Abrasive dust must stay out of the control compartment at the rear of a machine cabinet. This piece shuts the gap between the upright backplate that carries the controls and the rear corner post, on the left and on the right.

Measured from the backplate's side edge and front face, the post begins 100 mm outboard and 150 mm to the rear, and is 50 mm wide. Floor and upper frame rail are 666 mm apart. A bought cable entry for a 60 mm hole, with a 70 mm flange, sits 50 mm outboard of the backplate's edge at half height. The only load is the slight overpressure of a filter fan. Forty pieces are needed a year, and one shape should serve both sides.

The gap turns a corner, first outboard from the backplate and then back to the post. One sheet with a single bend covers it. I take 2 mm DC01, laser-cut and folded, since nothing but a little air pressure loads it.

The front leg is 125 mm wide. It laps 15 mm over the front of the backplate's edge, so the joint closes even if the frame is slightly out. The side leg is 152 mm deep and ends on the post's front face. The height is the full 666 mm between floor and rail, so that the seams can be welded and sealed.

The 60 mm hole lies 60 mm from the bend's outer face. That leaves 20 mm of sheet between its edge and the lap, and the entry's flange sits flat. Because the hole is at half height, the piece turned end over end fits the other side.

The part in FreeCAD (millimetres):

```python
"""Partition. From the backplate's edge to the rear post; its seams are stitch welded and sealed. Turned end over end it serves either side.
The origin is where the outer faces of the two legs would meet, at half height: 110 mm outboard of the backplate's edge and 2 mm before its front face.
x runs along the height, y toward the backplate and z to the rear."""

import math

import FreeCAD as App
import Part
from FreeCAD import Vector

DEPTH = 1000
TUBE = 50
FRAME_H = 770
INNER_D = DEPTH - 2 * TUBE
INNER_H = FRAME_H - 2 * TUBE
CROSS_RAIL_Y = 275
FLOOR_T = 4
PARTITION_X = 510
PARTITION_T = 2
PARTITION_LAP = 15
ENTRY_X = 450
BACKPLATE_W = 800
BACKPLATE_Y = CROSS_RAIL_Y + TUBE / 2
GROMMET_D = 60


def angle(x, foot, height, t):
    """An L of sheet, bent at a radius of one thickness."""
    def p(y, z):
        return Vector(x, y, z)

    c = 2 * t
    outer = c - 2 * t * math.sqrt(0.5)
    inner = c - t * math.sqrt(0.5)
    edges = [
        Part.LineSegment(p(0, height), p(0, c)).toShape(),
        Part.Arc(p(0, c), p(outer, outer), p(c, 0)).toShape(),
        Part.LineSegment(p(c, 0), p(foot, 0)).toShape(),
        Part.LineSegment(p(foot, 0), p(foot, t)).toShape(),
        Part.LineSegment(p(foot, t), p(c, t)).toShape(),
        Part.Arc(p(c, t), p(inner, inner), p(t, c)).toShape(),
        Part.LineSegment(p(t, c), p(t, height)).toShape(),
        Part.LineSegment(p(t, height), p(0, height)).toShape(),
    ]
    return Part.Face(Part.Wire(edges))


PARTITION_Y, PARTITION_H = BACKPLATE_Y - PARTITION_T, INNER_H - FLOOR_T
PARTITION_LEGS = (PARTITION_X + PARTITION_LAP - BACKPLATE_W / 2, INNER_D / 2 - PARTITION_Y)

wall = angle(-PARTITION_H / 2, *PARTITION_LEGS, PARTITION_T).extrude(Vector(PARTITION_H, 0, 0))
grommet_hole = Part.makeCylinder(GROMMET_D / 2, PARTITION_T, Vector(0, PARTITION_X - ENTRY_X, 0))

result = wall.cut(grommet_hole)
Part.show(result)
```
